We need the cover over the front half of a small quadcopter, between its camera and its battery collar. Datum: craft centre on the ground, y aft, z up, mm.

It sits on two posts at (±7.2,-29), top z 35, with 45 degree conical seats, and is held by 1.7 mm screws from below. The posts stand on the frame's plate, top z 23, which also lies under the cover's sides. The battery slides in under it from the rear: 19.4 wide, top at z 40.25, nose at y -23.2. A contact board's top edge, z 36.5, must not lift; its rear face is at y -24.5. Behind, the collar starts at y -7, has a 20 mm wide opening in its top and a hood from y 0.3.

The camera housing, 14.8 wide, comes out ahead of y -50 and tilts up to 30 degrees. Its pivot heads at y -42.7, z 26 must stay in reach, and the 4.5 wide heads of its rubber mounts reach z 28.9 at (±12.1,-53.6). Weight matters. 12,000 a year.

A cover that gets knocked but carries little can be a thin skin: PC-ABS, injection moulded, 0.95 mm thick. The roof lies at z 41.4, which leaves 0.2 mm over the battery. The rear end is flared inside to catch its nose.

Ahead of y -29.5 the roof falls by 8 degrees to the brow. The mouth below it is about 17 mm wide, so the camera housing has around 1 mm a side as it tilts. The hem rises to z 29.8 at the front, over the rubber mounts, and leaves the pivot heads open to a key.

At the back a tongue 19.5 mm wide fills the collar's opening up to the hood.

Inside, two bosses with conical ends drop into the posts and centre the cover as the screws draw it down. A rib beside each boss ends 0.35 mm above the contact board and keeps it in place.

The part in CadQuery (millimetres):

```python
"""Canopy."""

import math
import cadquery as cq

PLATE_Z, PLATE_T = 21, 2
DECK = PLATE_Z + PLATE_T
DRAFT = 1
TAP_PILOT = 1.35
COLLAR_FRONT = -7
TUNNEL_HALF = 9.85
RAIL_TOP = 24.2
HOOD_Y = 0.3
PILLAR = (7.2, -29)
PILLAR_BORE = 2.4
PILLAR_TOP = 35
PILLAR_CONE = 0.5
CONTACT_Y = -24.5
CONTACT_H = 12.3
CANOPY_HALF, CANOPY_TOP, CANOPY_BEVEL, CANOPY_WALL, CANOPY_DRAFT = 11.2, 41.4, 1.9, 0.95, 0.7
KNEE_Y, NOSE_SLOPE, BROW_Y, MOUTH_HALF = -29.5, 8, -49.8, 8.5
CHEEK, CHEEK_LEAN, CHEEK_SWEEP = (8.8, -57.3, 30), 34, 42
STRIP_IN, STRIP_OUT, STRIP_RISE = 3.5, 7.9, 0.35
BROW_BEVEL, BROW_SLIT = (1.2, 0.4), (8.1, 0.6, 4.5)  # length and depth; place, width and length
DAMPER_NOTCH = (-40.6, 29.8)
SIDE_CUT = [(-29, DECK), (-27.5, 24.6), (-24, 28), (COLLAR_FRONT, 28.5)]


def tan(degrees):
    return math.tan(math.radians(degrees))


def across(y, points):
    """A closed outline in the plane at y, with x to the right and z up."""
    return cq.Wire.makePolygon([cq.Vector(x, y, z) for x, z in points], close=True)


def both(half):
    """A whole outline from its half on +x."""
    return [*half, *((-x, y) for x, y in reversed(half) if x)]


def loft(sections):
    """A ruled solid through the sections."""
    return cq.Workplane(obj=cq.Solid.makeLoft(sections, True))


def profile(points, half, x=0):
    """A side outline of (y, z) points, extruded by half to each side of x."""
    return cq.Workplane("YZ", origin=(x, 0, 0)).polyline(points).close().extrude(half, both=True)


def drafted(x0, x1, y0, y1, z0, z1, angle=DRAFT):
    """An oblong at z0, extruded to z1; its walls lean in by angle."""
    way = 1 if z1 > z0 else -1
    plane = cq.Plane(((x0 + x1) / 2, (y0 + y1) / 2, z0), (1, 0, 0), (0, 0, way))
    return cq.Workplane(plane).rect(x1 - x0, y1 - y0).extrude(abs(z1 - z0), taper=angle)


def peg(x, y, d, z0, z1, angle=DRAFT / 2):
    """A round boss or core pin, d across at z0 and narrower toward z1."""
    return (
        cq.Workplane("XZ")
        .polyline([(0, z0), (d / 2, z0), (d / 2 - abs(z1 - z0) * tan(angle), z1), (0, z1)])
        .close()
        .revolve(360, (0, 0, 0), (0, 1, 0))
        .translate((x, y, 0))
    )


def canopy_drop(y):
    return max(KNEE_Y - y, 0) * tan(NOSE_SLOPE)


def canopy_section(y, side_wall=0, roof=0):
    top, bevel = CANOPY_TOP - canopy_drop(y) - roof, CANOPY_BEVEL + 0.42 * side_wall - roof
    wide = CANOPY_HALF - side_wall - (top - bevel - DECK) * tan(CANOPY_DRAFT)
    return across(y, both([(CANOPY_HALF - side_wall, DECK), (wide, top - bevel), (wide - bevel, top)]))


def canopy_body(wall=0):
    """The canopy's skin, or with wall the room under it."""
    body = loft([canopy_section(y, wall, wall) for y in (-62, KNEE_Y, HOOD_Y - 0.2 + wall)])
    for side in (1, -1):
        sweep = side * tan(CHEEK_SWEEP)
        cheek = cq.Plane((side * CHEEK[0], *CHEEK[1:]), (1, sweep, 0), (sweep, -1, tan(CHEEK_LEAN)))
        body = body.cut(cq.Workplane(cheek).workplane(offset=-wall).rect(200, 200).extrude(100))
    return body


def canopy_mouth():
    """The opening for the camera."""
    return drafted(-MOUTH_HALF - 0.2, MOUTH_HALF + 0.2, -70, BROW_Y, CANOPY_TOP - 2, DECK)


def canopy_hem():
    """The lower edge of the sides, from the nose back: over the dampers, down to the plate, up to the collar."""
    (notch_y, notch_z), rear = DAMPER_NOTCH, COLLAR_FRONT - 0.25
    return [
        (-70, notch_z),
        (notch_y, notch_z),
        (notch_y + 0.3, DECK),
        *SIDE_CUT[:-1],
        (rear - 0.35, SIDE_CUT[-1][1]),
        (rear + 0.1, CANOPY_TOP - CANOPY_WALL),  # the rear edge leans 2 degrees
        (12, CANOPY_TOP - CANOPY_WALL),
    ]


def make_canopy():
    px, py = PILLAR

    def strip(y, rise):
        top = CANOPY_TOP - canopy_drop(y)
        return across(y, [
            (STRIP_IN - 0.6, top - 0.3),
            (STRIP_OUT + 0.6, top - 0.3),
            (STRIP_OUT - 0.3, top + rise),
            (STRIP_IN + 0.3, top + rise),
        ])

    def on_roof(y, sunk):
        return (y, CANOPY_TOP - canopy_drop(y) - sunk)

    panel = loft([
        strip(BROW_Y + BROW_BEVEL[0], 0.1),
        strip(KNEE_Y, STRIP_RISE),
        strip(HOOD_Y - 0.2, STRIP_RISE),
    ])
    canopy = canopy_body().union(panel).union(panel.mirror("YZ"))
    canopy = canopy.cut(canopy_body(CANOPY_WALL))
    canopy = canopy.cut(loft([
        canopy_section(COLLAR_FRONT - 1.6, CANOPY_WALL + 0.1, CANOPY_WALL),
        canopy_section(COLLAR_FRONT, CANOPY_WALL - 0.45, CANOPY_WALL),
    ]))  # flared for the pack's nose
    canopy = canopy.cut(canopy_mouth())

    brow = [
        on_roof(BROW_Y - 0.3, BROW_BEVEL[1]),
        on_roof(BROW_Y + BROW_BEVEL[0] + 0.6, -0.2),
        on_roof(BROW_Y - 0.3, -1),
    ]
    canopy = canopy.cut(profile(brow, MOUTH_HALF + 0.1))
    slit = [
        on_roof(BROW_Y - 0.3, 0.45),
        on_roof(BROW_Y + BROW_SLIT[2], 0.15),
        on_roof(BROW_Y + BROW_SLIT[2], -1),
        on_roof(BROW_Y - 0.3, -1),
    ]
    for side in (1, -1):  # a slit runs back from each corner of the brow
        canopy = canopy.cut(profile(slit, BROW_SLIT[1] / 2, side * BROW_SLIT[0]))
    canopy = canopy.cut(profile([(-70, 0), *canopy_hem(), (12, 0)], 15))

    for side in (1, -1):  # the tongue between the collar's rails
        canopy = canopy.cut(
            cq.Workplane("XY", origin=(side * (TUNNEL_HALF + 1.9), COLLAR_FRONT + 4.9, CANOPY_TOP)).box(4, 10, 6)
        )

    # vents
    for x, y, width, length, corner in (
        (0, -13.5, 3.2, 10, 0.4),
        (STRIP_OUT + 0.1, -11.2, 1.1, 12.6, 0.3),
        (-STRIP_OUT - 0.1, -11.2, 1.1, 12.6, 0.3),
    ):
        canopy = canopy.cut(
            cq.Workplane("XY", origin=(x, y, CANOPY_TOP - 2))
            .rect(width, length)
            .extrude(3)
            .edges("|Z")
            .fillet(corner)
        )

    roof = CANOPY_TOP - CANOPY_WALL + 0.3
    for side in (1, -1):  # screw bosses, and ribs that keep the contact board down
        x = side * px
        canopy = (
            canopy
            .union(drafted(x - 0.5, x + 0.5, py, CONTACT_Y + 0.3, roof, RAIL_TOP + CONTACT_H + 0.35, DRAFT / 2))
            .union(peg(x, py, 3.5, roof, PILLAR_TOP))
            .union(peg(x, py, PILLAR_BORE + 2 * PILLAR_CONE, PILLAR_TOP, PILLAR_TOP - PILLAR_CONE, 45))
            .cut(peg(x, py, TAP_PILOT + 0.04, PILLAR_TOP - PILLAR_CONE, roof - 0.8))
            .cut(peg(x, py, TAP_PILOT + 0.5, PILLAR_TOP - PILLAR_CONE, PILLAR_TOP, 45))
        )
    return canopy


result = make_canopy()
```
